The vertical ram of a panel loader is built round this part. Measured from its lower end, two guide-rail seats, each 31.75 mm wide and 38 mm either side of centre, lie on its back from 22 to 2,122 mm; a stop is fixed there at 2,235 mm, taking up 19 mm more; a 16 mm locking pin enters the back at 665, 940 and 1,240 mm and may have to hold 2.9 kN; and a front guard is screwed on with M5 at 307, 927, 1,547 and 2,167 mm, 35 mm either side of centre. At full reach the lower end hangs 1,630 mm below its guides, and a run into the travel's end buffer can push sideways with 6 kN about 220 mm below that end. Forty are needed a year, for indoor use.

A long part that is pushed sideways and carries rails on a flat face calls for square tube. The two seats cover 107.7 mm of the back. A 127 mm tube with 9.5 mm corners has 108 mm of flat, so it is the size that just takes them; on a 100 mm tube they would hang over the corners.

With a 4.76 mm wall, the run into the buffer gives 6,000 x 1,850 / 87,800 = 126 MPa where the tube leaves its guides, about half of what S235 yields at. The wall also holds six turns of M5 thread, so the guard needs no nuts inside. The pin bears on 16 x 4.76 mm with 38 MPa; its holes are 18 mm, to be found easily.

The length is 2,292 mm, 38 beyond the stop, for its weld and a lid. S235 tube is sawn, drilled and tapped, then painted with the welded ram.

CAD program (build123d, mm):

```python
"""Ram tube."""

from build123d import *

T1 = 1.52
T3 = 3.04
T5 = 4.76
T16 = 15.88
T19 = 19.05
GRIND = 0.5
FACED_T = T16 - GRIND  # the ram's flange, welded under this tube; its joint face is ground after welding
COVER_Z = 2080
COVER_H = 635
PLATE_TOP = COVER_Z + COVER_H - T1
LEDGE_H = 50.8
LOCK_Z = PLATE_TOP - LEDGE_H / 2
LOCK_LIFTS = (0, 300, 575)
RAM_LOCK_HOLE = 18
FOAM_Z = 1175
FOAM_T = 20
BAR_H = 50
BAR_Z = FOAM_Z + FOAM_T + T3
PROFILE = 40
ROD_L = 90
BUSH_FLANGE = 3
SPRING_L = ROD_L - BUSH_FLANGE - T16
FOOT_TOP = BAR_Z + BAR_H + T19
CROSS_TOP = FOOT_TOP + SPRING_L
ARM_TOP = CROSS_TOP + PROFILE
ARM_SPACER = 38.1
HEAD_PLATE_Z = ARM_TOP + ARM_SPACER
HEAD_TOP = HEAD_PLATE_Z + T16
RAM_W, RAM_WALL, RAM_R, RAM_TOP = 127, T5, 9.5, 3740
RAM_Z = HEAD_TOP + FACED_T
GUARD_Z = 1535
GUARD_SCREWS = [(x, 220 + 620 * i) for i in range(4) for x in (-35, 35)]
UP = (0, 0, 1)
RIGHT = (1, 0, 0)
FRONT = (0, -1, 0)
BACK = (0, 1, 0)
HANGING = (Align.CENTER, Align.CENTER, Align.MAX)


def at(x, y, z, up=UP, along=None):
    """A place whose z axis points along up, and whose x axis points along along."""
    return Plane(origin=(x, y, z), x_dir=along or (BACK if abs(up[0]) > 0.9 else RIGHT), z_dir=up).location


def bores(diameter, depth, places):
    """Holes into the part that is open, each against the z axis of its place."""
    with Locations(*places):
        Cylinder(diameter / 2, depth, align=HANGING, mode=Mode.SUBTRACT)


def box_tube(width, depth, wall, radius, length):
    """Sawn hollow section, standing on z = 0."""
    with BuildPart() as tube:
        with BuildSketch():
            RectangleRounded(width, depth, radius)
            RectangleRounded(width - 2 * wall, depth - 2 * wall, radius - wall, mode=Mode.SUBTRACT)
        extrude(amount=length)
    return tube.part


with BuildPart() as tube:
    add(box_tube(RAM_W, RAM_W, RAM_WALL, RAM_R, RAM_TOP - RAM_Z))
    bores(5, RAM_WALL, [at(x, -RAM_W / 2, GUARD_Z + z - RAM_Z, FRONT) for x, z in GUARD_SCREWS])
    bores(RAM_LOCK_HOLE, RAM_WALL, [at(0, RAM_W / 2, LOCK_Z - lift - RAM_Z, BACK) for lift in LOCK_LIFTS])

result = tube.part
```
